The right upper arm of a small robot needs a skin over two motor modules. The datum is the shoulder's centre.
- Roll module: 44 mm square, centred there, its axis fore and aft. A 10 mm stub stands out behind and a pilot in front.
- Yaw module: 44 mm square, from 28.5 to 69.5 below. 3 mm plates, 41 deep, lie on its inner and outer sides, and run on up the roll module to 13 below. M2 threads in front and behind, 17 either side, 62 below.
- The shoulder's fork has cheeks 44 apart, before and behind the roll module. Against them the arm swings from 21 degrees inward to 195 outward.
- A 67 mm hub stands toward the body, from 42.5 inward.
- Behind: a plug on the yaw module, and two cable clamps, 13.5 either side, 48 below and 33.5 back.
- The elbow turns just beneath, from 70.6 below.
- Room outward 40 mm. 200 a year.

Two halves would put a seam and extra screws on the most visible part of the arm. I make a single sleeve with a hood, slid down over both modules before the arm joins its shoulder.

That path shapes the inside. Slots run up from below to the roll axis, so that the stub and pilot can pass, and the bore clears the side plates by 0.3 mm.

Above, the fork's cheeks sweep past, so the hood is only 43 mm deep, 0.5 mm inside each cheek. It covers the top and outside of the roll module and is open toward the body, with a hollow for the hub at 21 degrees inward.

Four M2 screws sit in oblong pockets, in front and behind. At the rear there are two flat seats for the cable clamps and a notch at the plug.

Slots, hollow and pockets face all ways, which would need several slides in a mould. Sintered PA12 needs none, and the right-hand form costs no tool. The wall is 2 mm on the outward side and, above the screws, in front and behind. Elsewhere it is solid: up to 9 mm round the foot, and up to 8 mm toward the body and in the hood's roof. Such places cool slowly and can warp, so the first print must be tried over both modules before more are made.

CAD program (CadQuery, mm):

```python
"""Mirrored upper arm cover, for the right arm.

z counts from the ground, so the shoulder's centre is at (0, 0, 490). The robot faces -y.
The left form is drawn first, with the body toward -x; the last line mirrors it, and the body is then toward +x.
"""

import math
import cadquery as cq

ARM_X = 144
SHOULDER_Z = 490
ARM_YAW_Z = 419
PROUD, PILOT_H = 1.5, 2  # the output face stands proud of the case, and its pilot of the face
CASE_R = 3
STUB_D = 10
IDLER = (10, 19, 5)
SLEEVE_HOLES = (2, 7.5, 6.5)  # in an arm module's front cover, for the upper arm's cover: thread, from the front face, and depth
ARM_SIDE, ARM_LENGTH, ARM_ACROSS = 44, 41, 17
ARM_HALF = ARM_SIDE / 2
PLATE = 3
CLAMP = (15, 6)
ARM_CLAMP = (13.5, 33.5, 442)
WALL, GAP = 2, 0.5
SLEEVE = [(420, -33.5, 36.5, -31, 31, 2.7), (432, -33.3, 34.5, -31, 31, 2.75), (447, -32.3, 32.2, -30.5, 30.5, 2.9), (462, -31, 32.2, -30, 30, 3.3), (478, -31, 32.6, -29, 29, 4), (491, -31, 32.5, -29, 29, 4.6),
          (500, -30, 31, -29, 29, 5), (506, -27, 28.4, -29, 29, 5), (512, -22.5, 24, -28.5, 28.5, 5), (516, -16.5, 18, -27, 27, 4.6), (518.7, -9.5, 10.5, -23, 23, 4), (520, -3.5, 4, -14, 14, 3.4)]
SLEEVE_SEAT, SLEEVE_POCKET, SLEEVE_ARCH = 25.5, (9, 4.6), (38, 4)  # the seats of its screws, and their oblong pockets; the arch over the elbow's yoke: its span and rise
HUB_R = 33.5
HUB_X = (82, 101.5)
HUB_BLEND = 2
SHOULDER_ROLL = (-21, 195)


def both(v):
    return (-v, v)


def block(x, y, z):
    """A box between two values along each axis."""
    (x0, x1), (y0, y1), (z0, z1) = sorted(x), sorted(y), sorted(z)
    return cq.Workplane("XY", origin=(x0, y0, z0)).box(x1 - x0, y1 - y0, z1 - z0, centered=False)


def even(rows, count):
    """Rows at even steps, on curves that pass through the given ones and never overshoot them."""
    steps = [math.hypot(b[0] - a[0], max(abs(v - u) for u, v in zip(a[1:5], b[1:5]))) for a, b in zip(rows, rows[1:])]
    rates = [[(v - u) / h for u, v in zip(a, b)] for a, b, h in zip(rows, rows[1:], steps)]
    slopes = [rates[0], *([2 * p * q / (p + q) if p * q > 0 else 0 for p, q in zip(a, b)] for a, b in zip(rates, rates[1:])), rates[-1]]
    starts, out = [sum(steps[:i]) for i in range(len(rows))], []
    for i in range(count):
        s = i * starts[-1] / (count - 1)
        k = min(sum(start <= s for start in starts), len(steps)) - 1
        t, h = (s - starts[k]) / steps[k], steps[k]
        out.append([(1 + 2 * t) * (1 - t) ** 2 * a + t * (1 - t) ** 2 * h * p + t * t * (3 - 2 * t) * b + t * t * (t - 1) * h * q for a, b, p, q in zip(rows[k], rows[k + 1], slopes[k], slopes[k + 1])])
    return out


def girth(row, count=32):
    """Points round one row: a superellipse."""
    h, a0, a1, b0, b1, n = row
    points = []
    for k in range(count):
        t = (k + 4) * math.tau / count
        c, s = math.cos(t), math.sin(t)
        r = (abs(c) ** n + abs(s) ** n) ** (-1 / n)
        points.append(cq.Vector((a0 + a1) / 2 + (a1 - a0) / 2 * r * c, (b0 + b1) / 2 + (b1 - b0) / 2 * r * s, h))
    return points


def skin(rows, wall=0.0, ends=(0, 0), count=18):
    """A smooth solid through rows. With wall, the room inside it, whose two flat ends are moved along the axis by ends."""
    net = [girth(row) for row in even(rows, count)]
    if wall:
        def outward(i, j):
            around = net[i][(j + 1) % len(net[i])] - net[i][j - 1]
            return around.cross(net[min(i + 1, count - 1)][j] - net[max(i - 1, 0)][j]).normalized()

        net = [[p - outward(i, j) * wall for j, p in enumerate(ring)] for i, ring in enumerate(net)]
        for k, move in zip((0, -1), ends):
            net[k] = [cq.Vector(p.x, p.y, rows[k][0] + move) for p in net[k]]
    wires = [cq.Wire.assembleEdges([cq.Edge.makeSpline(ring, periodic=True, parameters=list(range(len(ring) + 1)))]) for ring in net]
    return cq.Workplane(obj=cq.Solid.makeLoft(wires))


PILOT, FAR = 1.7, 800  # hole for a 2.2 thread-forming screw; beyond everything
ALL = both(FAR)


def clamp_pad(x, reach, depth, z):
    """A flat seat on a cover for a cable clamp whose screw is at x, and which reaches so far along x."""
    start = x - math.copysign(CLAMP[1] / 2, reach)
    return block((start, start + reach), depth, (z - CLAMP[1] / 2, z + CLAMP[1] / 2))


def shoulder_hub(more=0.0):
    """The hub's cylinder about the pitch axis, with x from the left roll axis, grown all round."""
    x0, x1 = (x - ARM_X for x in HUB_X)
    return (
        cq.Workplane("YZ", origin=(x0, 0, 0))
        .circle(HUB_R + more)
        .extrude(x1 + more - x0)
        .faces(">X")
        .edges()
        .fillet(HUB_BLEND + more)
    )


SLEEVE_SPOTS = [(x, ARM_YAW_Z + PROUD + SLEEVE_HOLES[1]) for x in both(ARM_ACROSS)]


def make_upper_arm_cover():
    """The left upper arm's sleeve and its hood over the roll module, in one piece that is slid down over both modules."""
    clear, z, (long, wide) = ARM_HALF + 0.3, SLEEVE_SPOTS[0][1], SLEEVE_POCKET
    cover = skin(SLEEVE, count=26)
    room = skin(SLEEVE[:7], WALL, (-1, 0), count=16)
    for k in both(1):
        room = room.cut(block(ALL, (k * (ARM_HALF - 2), k * FAR), (0, z + 4)))
    cover = cover.cut(room.intersect(block((-16, FAR), ALL, (0, SHOULDER_Z - 35))))
    cover = cover.cut(room.intersect(block((0, FAR), both(ARM_HALF - 4), (0, SHOULDER_Z + 8))))

    # the roll module
    cover = cover.cut(
        block((-clear - 20, clear), ALL, (SHOULDER_Z - clear, SHOULDER_Z + clear)).edges("|Y").fillet(CASE_R)
    )
    cover = cover.cut(block(both(clear + PLATE), both(ARM_LENGTH / 2 + 0.2), (0, SHOULDER_Z - 12)))
    cover = cover.cut(block(both(clear), both(ARM_HALF + 0.1), (0, SHOULDER_Z)))

    for k in both(1):  # the shoulder's cheeks sweep over all this
        cover = cover.cut(
            cq.Workplane("XZ", origin=(0, k * (ARM_HALF - GAP), 0))
            .polyline([(-45, 446), (-20, 457), (10, 459), (22, 458.5), (45, 451), (45, 530), (-45, 530)])
            .close()
            .extrude(-k * 30)
        )

    # a hollow for the hub, toward the torso
    cover = cover.cut(block((-FAR, -19), ALL, (457, FAR)))
    cover = cover.cut(
        shoulder_hub(0.4).rotate((0, 0, 0), (0, 1, 0), SHOULDER_ROLL[0]).translate((0, 0, SHOULDER_Z))
    )

    (span, rise), low = SLEEVE_ARCH, SLEEVE[0][0]
    cover = cover.cut(
        cq.Workplane("XZ", origin=(0, -SLEEVE_SEAT, 0))
        .moveTo(-span / 2, low)
        .threePointArc((0, low + rise), (span / 2, low))
        .close()
        .extrude(10)
    )
    for k in both(1):
        cover = cover.cut(
            cq.Workplane("XZ", origin=(0, k * SLEEVE_SEAT, z))
            .pushPoints([(x, 0) for x in both(ARM_ACROSS - (long - wide) / 2)])
            .slot2D(long, wide)
            .extrude(-k * 10)
        )
    cover = cover.cut(cq.Workplane("XZ").pushPoints(SLEEVE_SPOTS).circle(2.4 / 2).extrude(FAR, both=True))

    # behind, the seats of the leads' clamps, a notch at the yaw module's plug, and ways for the roll module's stub and pilot
    x, y, z = ARM_CLAMP
    for s in both(1):
        cover = cover.union(clamp_pad(s * x, -s * CLAMP[0], (y - 7, y), z))
    cover = cover.cut(
        cq.Workplane("XZ", origin=(0, y, z)).pushPoints([(-x, 0), (x, 0)]).circle(PILOT / 2).extrude(6)
    )
    cover = cover.cut(block(both(11), (ARM_HALF, FAR), (z + 10, SHOULDER_Z - ARM_HALF)))
    cover = cover.cut(
        block(both(STUB_D / 2 + 0.4), (-ARM_HALF - PILOT_H - 0.4, ARM_HALF + IDLER[2] + 0.4), (0, SHOULDER_Z))
    )
    return cover


result = make_upper_arm_cover().mirror("YZ")
```
